Stretcher poles rest in four folding cradles at the corners of a rescue robot. Each cradle needs a bracket at the end of an aluminium arm. One piece should serve all four corners, two of which are mirror images.

With the upright hinge pin as datum:
- The cradle is 108 mm high and 20 thick, and turns on an 8 mm pin. It reaches 10 mm outboard of the pin. Its outboard corners are rounded at 5 mm in side view, and the edges of both faces at 4 mm. To unlock, it is lifted by 5 mm, then swung 180 degrees.
- A 6 mm dowel, 26 mm inboard of the pin, stands out 4 mm under the cradle and locks it when it is down.
- The arm's end is a plate 8 mm thick and 95 high, 34 mm inboard. It ends 23 mm behind the pin.
- The pole lies 98 mm inboard, and needs free passage beyond 76 mm.
- Loads at the pole: 370 N down, 285 N lengthwise in a hard stop.
- 120 a year, outdoors.

A U with the pin through both ears holds the cradle at top and bottom. The ears are 113 mm apart: 108 for the cradle and 5 for the lift. I bend it from 6 mm 5052 sheet at 9 mm radius. That alloy folds and welds well, and joins the aluminium arm directly.

The back starts 17 mm behind the pin. Even a square corner on the cradle would swing at 14.1 mm, so it clears the flat of the back. It would strike the bends, though: they start 8 mm behind the pin, and at 14.1 mm they stand 2.4 mm off the ears. The cradle's rounded edges clear them, and must stay: its flat top ends 5 mm outboard of the pin and 6 mm to each side, so 7.8 mm from it, and from there the edges curve away from the ear faster than the bends do.

In a hard stop the pole turns the cradle with 285 x 0.098 = 28 N m. The dowel holds that with 1.07 kN, or 45 MPa over the 4 mm that it reaches into the ear. The pole's 285 N, 64 mm from the arm, bends the back at about 32 MPa, low enough for sheet softened by welding.

Dowel and pin holes go through both ears, so the bracket can be turned over for the opposite corners. They are drilled in line after bending. Each ear runs on as a tongue to 72 mm, short of the pole's path.

The part in OpenSCAD (millimetres):

```openscad
// Cradle bracket. Its pin stands on the z axis, and its back toward +y; each ear runs on over the cradle as a tongue.

$fn = 96;

CRADLE_H = 108;
CRADLE_ROUND = 4;
PIN_HOLE = 8.2;
CRADLE_LIFT = 5;
LOCK_U = 26;
LOCK_PIN = [6, 16];
LOCK_PLAY = 0.3;
BRACKET = [-14, 45];
BRACKET_BACK = 17;
BRACKET_EDGE = -13;
TONGUE = [72, 7];
BRACKET_T = 6;  // a 5 mm fillet weld on each side holds its back to the arm
BRACKET_R = 9;
BRACKET_H = CRADLE_H + CRADLE_LIFT;

back = BRACKET_BACK + BRACKET_T / 2;
ear = (BRACKET_H + BRACKET_T) / 2;
tip = TONGUE[0];
edge = TONGUE[1];

module rod(d, z0, z1, at = [0, 0]) {
    translate([at[0], at[1], min(z0, z1)])
        cylinder(d = d, h = abs(z1 - z0));
}

// One side of the bent strip, grown from its middle line, with corners of radius r.
module bend(grow, r) {
    offset(r = r) offset(delta = -r)
        translate([-back, -ear - grow])
            square([2 * back + grow, 2 * (ear + grow)]);
}

// The section of a strip t thick, bent with inside radius r.
module folded(t, r) {
    intersection() {
        difference() {
            bend(t / 2, r + t);
            bend(-t / 2, r);
        }
        translate([0, -ear - t]) square([back + t, 2 * (ear + t)]);
    }
}

// The ear with its tongue; only the corner at the back stays sharp.
module ear_outline() {
    r = CRADLE_ROUND;
    hull() {
        translate([BRACKET[0] + r, BRACKET_EDGE + r]) circle(r);
        translate([tip - r, BRACKET_EDGE + r]) circle(r);
        translate([tip - r, edge - r]) circle(r);
        translate([BRACKET[0], edge - r]) square(r);
    }
}

difference() {
    union() {
        translate([BRACKET[0], 0, 0])
            rotate([90, 0, 90])
                linear_extrude(BRACKET[1] - BRACKET[0])
                    folded(BRACKET_T, BRACKET_R);
        for (z = [-ear, ear])
            translate([0, 0, z - BRACKET_T / 2])
                linear_extrude(BRACKET_T)
                    ear_outline();
    }
    rod(PIN_HOLE, -CRADLE_H, CRADLE_H);
    rod(LOCK_PIN[0] + LOCK_PLAY, -CRADLE_H, CRADLE_H, [LOCK_U, 0]);
}
```
